Please design the back wall of a bench dispenser's housing; 300 a year. It stands between a base and a deck 112 mm apart. Its side edges sit in post grooves 1.9 mm wide and 4 mm deep, whose bottoms are 134 mm apart.

Positions are from the middle of the base's top, x to the right seen from the front:
- snap-in switch, hole 13 wide × 19.2 high, at (52, 34)
- power socket, M12 bush, at (52, 12)
- USB-B socket behind the wall at (31, 21), with M3 screws 14.5 above and below
- grommet for an 8 mm hole in a 1.5 mm wall, at (-56, 10)

The electronics give off up to 50 W and there is no fan, so air must pass, but not a 4 mm rod. People reach round to this wall by feel and wipe it with ethanol.

The grommet asks for a 1.5 mm wall, and with 0.07 mm of powder coat on each face that still slides in the 1.9 mm grooves. I cut it flat from aluminium sheet; with no bends it needs no tool. At 133.4 × 111.5 mm it has 0.3 mm of play at each side and 0.5 mm in height, so the posts and deck close round it without force.

For cooling there are two rows of ten upright slots, 22 × 3 mm, one near the bottom and one near the top: cool air enters low and warm air leaves high. Together they open about 1,280 mm², and a 4 mm rod stays out. They lie left of the sockets, clear of the USB opening.

The power hole is 12.2 mm for the M12 bush, and the USB screws get 3.4 mm holes. Hands meet the cut edges, so the sheet is tumbled before it is coated.

The part in CadQuery (millimetres):

```python
"""Rear panel."""

import cadquery as cq

WIDTH = 176
CORNER_R = 24
PLATE_T = 9
BASE_Z = 3
FLOOR_Z = BASE_Z + PLATE_T
CORNER_X = WIDTH / 2 - CORNER_R
PANEL_T = 1.5
PANEL_H = 111.5
PANEL_LAP = 2.7
SWITCH_AT, JACK_AT, USB_AT, DRAIN_AT = (52, 46), (52, 24), (31, 33), (-56, 22)  # x, and height above the bench; the base's top is at FLOOR_Z
CLEAR = {2: 2.4, 2.5: 2.9, 3: 3.4, 4: 4.5}


def panel(half):
    return (
        cq.Workplane("XY")
        .box(2 * (half + PANEL_LAP), PANEL_H, PANEL_T, centered=(True, False, False))
        .edges("|Z")
        .fillet(1)
    )


switch, jack, usb, drain = [(x, z - FLOOR_Z) for x, z in (SWITCH_AT, JACK_AT, USB_AT, DRAIN_AT)]

# USB type B
usb_port = (
    cq.Workplane("XY", origin=(*usb, 0))
    .box(12.5, 13.5, PANEL_T, centered=(True, True, False))
    .edges("|Z")
    .fillet(1)
)
usb_screws = [(usb[0], usb[1] - 29 / 2), (usb[0], usb[1] + 29 / 2)]

vents = (
    cq.Workplane("XY", origin=(-14, 56, 0))
    .rarray(7, 72, 10, 2)
    .slot2D(22, 3, 90)
    .extrude(PANEL_T)
)

rear = (
    panel(CORNER_X)
    .moveTo(*switch)
    .rect(13, 19.2)
    .moveTo(*jack)
    .circle(12.2 / 2)
    .moveTo(*drain)
    .circle(8 / 2)
    .pushPoints(usb_screws)
    .circle(CLEAR[3] / 2)
    .cutBlind(PANEL_T)
    .cut(usb_port)
    .cut(vents)
)

result = rear
```
